Design the body tube of a gate ram. Datum: its rear end on the ram's axis, z forward, y up, mm.

- A sliding guide inside has ribs at 19.4 radius and a 6.7 wide lug reaching y = -23.2; it brings 5.34 N m.
- Above it a switch carriage, 10.4 wide, travels between y = 21.8 and 37.9. Its 6.4 wide switch reaches down to the guide, and a 12 mm coiled cord trails behind. A second switch is fixed at the rear.
- Rear: 41.5 sits in a socket. Two 3.5 tapping screws enter the flanks at z = 25.5, y = 23.4, tilted 15.4° from level.
- Front, z = 465.5: a cap with 2.9 tapping screws at (±8.5, 23.5), and a countersunk M3 from below at z = 459.5.

Socket and cap will follow your outline, within 75 x 55. Rain and condensation, -15 to +50 °C. 20,000 a year.

Everything here runs lengthwise, so one extrusion can hold it all, and the volume pays for a die. The alloy is 6063-T6, sawn to length, drilled and anodised against the weather.

The section is 66 mm tall and 46 mm wide. The bore is limited to 39.0 to 39.2 mm after anodising, which leaves the guide's ribs 0.1 to 0.2 mm. An extruded bore this wide usually varies by about ±0.3 mm, and at 38.7 mm it would jam the 38.8 mm guide. These limits are closer than usual, so the extruder has to agree to them before the die is ordered. The model is drawn at the lower one, 39 mm. A 7.2 mm track in the keel takes the lug and the torque. Above the bore an 11 mm channel steers the carriage, and a 7.4 mm window in its floor lets the switch reach the guide. Higher up the channel widens to make room for the cord.

The flanks lean 15.4°, square to the socket screws. The cap's screws cut their own thread in two 2.3 mm ports, left open to the channel so that the die needs no separate thin cores.

Two 3 mm drains open the keel track from below, one towards each end.

CAD program (FreeCAD, mm):

```python
"""Outer tube."""

from math import atan2, cos, degrees, radians, sin, sqrt, tan
import FreeCAD as App
import Part
from FreeCAD import Vector

FLOOR_X = 163.5
SOCKET_WALL = 4.2
CROSS_X, CROSS_Z, CROSS_L = 191, 24.5, 13
DRAIN_D = 3
TOP, CREASE, SHOULDER, WAIST, BILGE, THROAT, KEEL = (8.5, 40), (14, 20), (22, 10), (23, -1), (20, -14.5), (6.5, -21.5), (6, -26)
TUBE_BORE, TRACK_W, TRACK_BOTTOM, WINDOW_W = 39, 7.2, -23.8, 7.4  # bore 39.0 to 39.2 after anodising
CHANNEL_FLOOR, CHANNEL_W, LEDGE, ROOF, TUBE_WALL = 21.5, 11, 26, 38, 2.1
PORTS, PORT_D = [(-8.5, 23.5), (8.5, 23.5)], 2.3
GASKET_T = 3
GASKET_SQUEEZE = 1
TUBE_X, CAP_X = FLOOR_X + GASKET_T - GASKET_SQUEEZE, 631
TUBE_L = CAP_X - TUBE_X
FLANK = degrees(atan2(CREASE[0] - TOP[0], TOP[1] - CREASE[1]))
KEEL_SCREW, KEEL_HOLE, KEEL_SINK = -6, 3.2, 5.6  # countersunk M3
TUBE_DRAINS = [55, TUBE_L - 25]


def symmetric_prism(upper, bulge, lower, radius):
    """Prism of the tube's length from the right half of its section, long edges rounded.

    An arc through bulge joins the upper points to the lower ones.
    """
    right = [Vector(x, y, 0) for x, y in upper + [bulge] + lower]
    left = [Vector(-p.x, p.y, 0) for p in right]
    n = len(upper)
    wire = Part.Wire([
        Part.makePolygon(left[:n][::-1] + right[:n]),
        Part.Arc(*right[n - 1:n + 2]).toShape(),
        Part.makePolygon(right[n + 1:] + left[n + 1:][::-1]),
        Part.Arc(*left[n - 1:n + 2][::-1]).toShape(),
    ])
    prism = Part.Face(wire).extrude(Vector(0, 0, TUBE_L))
    long_edges = [e for e in prism.Edges if abs(e.Vertexes[0].Z - e.Vertexes[-1].Z) > 1]
    return prism.makeFillet(radius, long_edges)


def tube_outline():
    return symmetric_prism([TOP, CREASE, SHOULDER], WAIST, [BILGE, THROAT, KEEL], 1.5)


def tube_void():
    # Bore, track in the keel, switch channel with its window, and two screw ports
    inside = lambda z: CREASE[0] - (z - CREASE[1]) * tan(radians(FLANK)) - TUBE_WALL / cos(radians(FLANK))
    bore = lambda y: sqrt((TUBE_BORE / 2) ** 2 - y**2)
    void = symmetric_prism(
        [
            (inside(ROOF), ROOF),
            (inside(LEDGE), LEDGE),
            (CHANNEL_W / 2, LEDGE),
            (CHANNEL_W / 2, CHANNEL_FLOOR),
            (WINDOW_W / 2, CHANNEL_FLOOR),
            (WINDOW_W / 2, bore(WINDOW_W / 2)),
        ],
        (TUBE_BORE / 2, 0),
        [(TRACK_W / 2, -bore(TRACK_W / 2)), (TRACK_W / 2, TRACK_BOTTOM)],
        0.4,
    )
    for y, z in PORTS:
        centre = Vector(y, z, 0)
        port = Part.makeCylinder(PORT_D / 2, TUBE_L, centre)
        void = void.fuse(port)
        corners = [centre, centre + Vector(1.4, 2.8, 0), centre + Vector(-1.4, 2.8, 0), centre]
        slit = Part.Face(Part.makePolygon(corners)).extrude(Vector(0, 0, TUBE_L))
        void = void.fuse(slit)
    return void.removeSplitter()


def tube_pilot(side):
    """Pilot of a socket screw, square to the tube's flank."""
    flank = radians(FLANK)
    across = CREASE[0] - (CROSS_Z - CREASE[1]) * tan(flank) + SOCKET_WALL / cos(flank)
    start = Vector(side * across, CROSS_Z, CROSS_X - TUBE_X)
    inward = Vector(-side * cos(flank), -sin(flank), 0)
    shank = Part.makeCylinder(1.4, CROSS_L, start, inward)
    tip = Part.makeCone(1.4, 0, 0.8, start + inward * CROSS_L, inward)
    return shank.fuse(tip)


tube = tube_outline().cut(tube_void())
for side in (1, -1):
    tube = tube.cut(tube_pilot(side))

# Two drains, and the hole for the cap's third screw
up = Vector(0, 1, 0)
for z in TUBE_DRAINS:
    tube = tube.cut(Part.makeCylinder(DRAIN_D / 2, 4, Vector(0, KEEL[1], z), up))
screw = Vector(0, KEEL[1], TUBE_L + KEEL_SCREW)
tube = tube.cut(Part.makeCylinder(KEEL_HOLE / 2, 4, screw, up))
tube = tube.cut(Part.makeCone(KEEL_SINK / 2, 0, KEEL_SINK / 2, screw, up))

result = tube.removeSplitter()
Part.show(result)
```
